This plate closes the top of a spraying drone's box-shaped hub, 30 mm above a lower plate. Datum: hub centre, x across, y to the rear, mm.
- M3 from below, into spacers (±28, ±64), (±23, 98), (±66, ±62); canopy blocks (±74, −42), (±74, 12); mast foot (90.3, ±6.7), (101.8, −8.2), (103.7, 6.7).
- M3 from above, into cradles (±7, ±128); spine (±12, 0), (±32, 0), (±116, 0); side walls (±126.5, 0), (±126.5, ±46).
- M4 into arm pivots (±31.8, ±31.8); M6 through arm seats (±112.6, ±64).
- M6 arm locks pass at (±103.5, ±73.1). Folded, two stand at (±53.3, 111.7) with their 12 mm collars inside the plate.
- Lead openings 24 x 12: (0, −95) along x; (±56, ±17) along y.
- Each seat pushes up with 430 N.
- Wet with crop spray. 120 a year.

Everything here is a hole in one plane, so the plate is laser-cut from 2 mm 6061-T6, deburred and anodised against the spray. It needs no bends or tools.

The outline follows the outermost screws: 262 x 268 mm leaves 4.5 mm from the side-wall screws' centres to the edge, and 6 mm at the cradles. The corners carry nothing, so they are cut back by 53 mm and rounded to 6 mm. Each seat screw's centre, where the 430 N comes in, still lies 18 mm from the nearest edge.

Fixed screws get ordinary clearance: 3.4, 4.5 and 6.6 mm. The arm locks get 7.2 mm, because they are put in by hand in the field. The two rear stowing holes are 13 mm, so that the 12 mm collars can stand inside them.

The part in FreeCAD (millimetres):

```python
"""Upper plate."""

import math
import FreeCAD as App
import Part
from FreeCAD import Vector

SIDES = (1, -1)
CLEAR = {3: 3.4, 4: 4.5, 6: 6.6}
SHEET = 2
ARM_Z, HUB_GAP = 327, 30
FLOOR_Z = ARM_Z - HUB_GAP / 2
BELLY_Z = FLOOR_Z - SHEET
HUB_X, HUB_Y, HUB_CORNER, HUB_FILLET = 131, 134, 53, 6
LEAD_SLOT = (24, 12)
LEAD_SLOT_AT = (56, 17)
WALL_X = 126.5
WALL_SCREWS = (-46, 0, 46)
SPINE_SCREWS = (-116, -32, -12, 12, 32, 116)
ARM_ANGLES = (-45, 45, 135, -135)
FOLD_WAYS = (-1, 1, -1, 1)
PIVOT_R = 45
PIVOT_XY = PIVOT_R * math.cos(math.radians(45))
LOCK_OFFSET = 21.5
LOCK_HOLE = 7.2
STOW_HOLE = 13
CRADLE_Y = 128
CRADLE_SCREW_X = 7
SKID_X = 178
SKID_Z = 15
LEG_Y = 64
LEG_SPLAY = 12.5
LEG_RUN = (BELLY_Z - SKID_Z) / math.cos(math.radians(LEG_SPLAY))
LEG_TOP_X = SKID_X - LEG_RUN * math.sin(math.radians(LEG_SPLAY))
SEAT_R, SEAT_OFFSET = ((LEG_TOP_X + side * LEG_Y) * math.cos(math.radians(45)) for side in SIDES)  # an arm's seat stands over each leg: along the arm, and beside it
PUMP_Y = -95
CANOPY = [  # height, nose corner y, nose corner x, half width; the sides lean in for the forming tool's draft
    (342, -133, 43, 82.5), (362, -145, 40, 81.2), (383, -157, 38, 79.8), (408, -152, 49, 78.2), (434, -136, 60, 76.5),
    (455, -114, 67, 75.1), (468, -93, 70, 74), (472.5, -82, 69, 72), (474, -72, 65, 68)]
CANOPY_WALL = 1.5
CANOPY_SCREW_Y = (-42, 12)
CANOPY_SCREW_Z = 357
CANOPY_LEAN = 3.75
CANOPY_SCREW_X = CANOPY[0][3] - (CANOPY_SCREW_Z - CANOPY[0][0]) * math.tan(math.radians(CANOPY_LEAN))
BLOCK, BUFFER_T = (10, 12, 18), 1  # a canopy block's size, and the thickness of the rubber washer between it and the canopy
BLOCK_INSET = CANOPY_WALL + BUFFER_T
BLOCK_X = CANOPY_SCREW_X - BLOCK_INSET * math.cos(math.radians(CANOPY_LEAN)) - BLOCK[0] / 2
MAST_X = 97
MAST_Y = 0
FOOT_PCD = 19
BOARD_SCREW = (28, 64)
MAIN_SCREW = (23, 98)
DECK_SCREW = (66, 62)


def corners(x, y):
    return [(a * x, b * y) for a in SIDES for b in SIDES]


def turned(x, y, angle):
    c, s = math.cos(math.radians(angle)), math.sin(math.radians(angle))
    return x * c - y * s, x * s + y * c


PIVOTS = [turned(PIVOT_R, 0, a) for a in ARM_ANGLES]
SEAT_HOLES = [turned(SEAT_R, -way * SEAT_OFFSET, a) for a, way in zip(ARM_ANGLES, FOLD_WAYS)]
LOCK_HOLES = [turned(SEAT_R, -way * LOCK_OFFSET, a) for a, way in zip(ARM_ANGLES, FOLD_WAYS)]
STOW_X, STOW_Y = PIVOT_XY + LOCK_OFFSET, PIVOT_XY + SEAT_R - PIVOT_R  # a folded arm's lock screw: at the tail from above, at the nose from below, clear of the canopy
CRADLE_HOLES = corners(CRADLE_SCREW_X, CRADLE_Y)
BAR_HOLES = [(x, 0) for x in SPINE_SCREWS] + [(side * WALL_X, y) for side in SIDES for y in WALL_SCREWS]
BLOCK_HOLES = [(side * BLOCK_X, y) for side in SIDES for y in CANOPY_SCREW_Y]
BOARD_POSTS = corners(*BOARD_SCREW) + [(side * MAIN_SCREW[0], MAIN_SCREW[1]) for side in SIDES]  # the last two carry the battery's socket
FOOT_HOLES = [turned(FOOT_PCD / 2, 0, a) for a in (-135, -60, 45, 135)]  # uneven, so that the foot fits one way only


def holes(points, diameter):
    return [Part.makeCylinder(diameter / 2, SHEET + 2, Vector(x, y, -1)) for x, y in points]


def slot(x, y, length, width, angle=0):
    r = width / 2
    h = length / 2 - r
    wire = Part.Wire([
        Part.LineSegment(Vector(-h, -r, -1), Vector(h, -r, -1)).toShape(),
        Part.Arc(Vector(h, -r, -1), Vector(h + r, 0, -1), Vector(h, r, -1)).toShape(),
        Part.LineSegment(Vector(h, r, -1), Vector(-h, r, -1)).toShape(),
        Part.Arc(Vector(-h, r, -1), Vector(-h - r, 0, -1), Vector(-h, -r, -1)).toShape(),
    ])
    tool = Part.Face(wire).extrude(Vector(0, 0, SHEET + 2))
    tool.Placement = App.Placement(Vector(x, y, 0), App.Rotation(Vector(0, 0, 1), angle))
    return tool


def hub_plate():
    """What both hub plates have in common."""
    x, y = HUB_X - HUB_CORNER, HUB_Y - HUB_CORNER
    outline = [(HUB_X, -y), (HUB_X, y), (x, HUB_Y), (-x, HUB_Y), (-HUB_X, y), (-HUB_X, -y), (-x, -HUB_Y), (x, -HUB_Y)]
    wire = Part.makePolygon([Vector(px, py, 0) for px, py in outline + outline[:1]])
    plate = Part.Face(wire).extrude(Vector(0, 0, SHEET))
    plate = plate.makeFillet(HUB_FILLET, [e for e in plate.Edges if e.BoundBox.ZLength > SHEET / 2])
    return plate.cut(
        holes(PIVOTS, CLEAR[4])
        + holes(CRADLE_HOLES + BAR_HOLES, CLEAR[3])
        + holes(SEAT_HOLES, CLEAR[6])
        + [slot(0, PUMP_Y, *LEAD_SLOT)])


plate = hub_plate()
cuts = holes(BOARD_POSTS + corners(*DECK_SCREW) + BLOCK_HOLES + [(MAST_X + x, MAST_Y + y) for x, y in FOOT_HOLES], CLEAR[3])
cuts += holes(LOCK_HOLES, LOCK_HOLE)
cuts += holes([(side * STOW_X, STOW_Y) for side in SIDES], STOW_HOLE)  # the lock screw's collar stands in it
cuts += [slot(x, y, *LEAD_SLOT, angle=90) for x, y in corners(*LEAD_SLOT_AT)]

result = plate.cut(cuts)
Part.show(result)
```
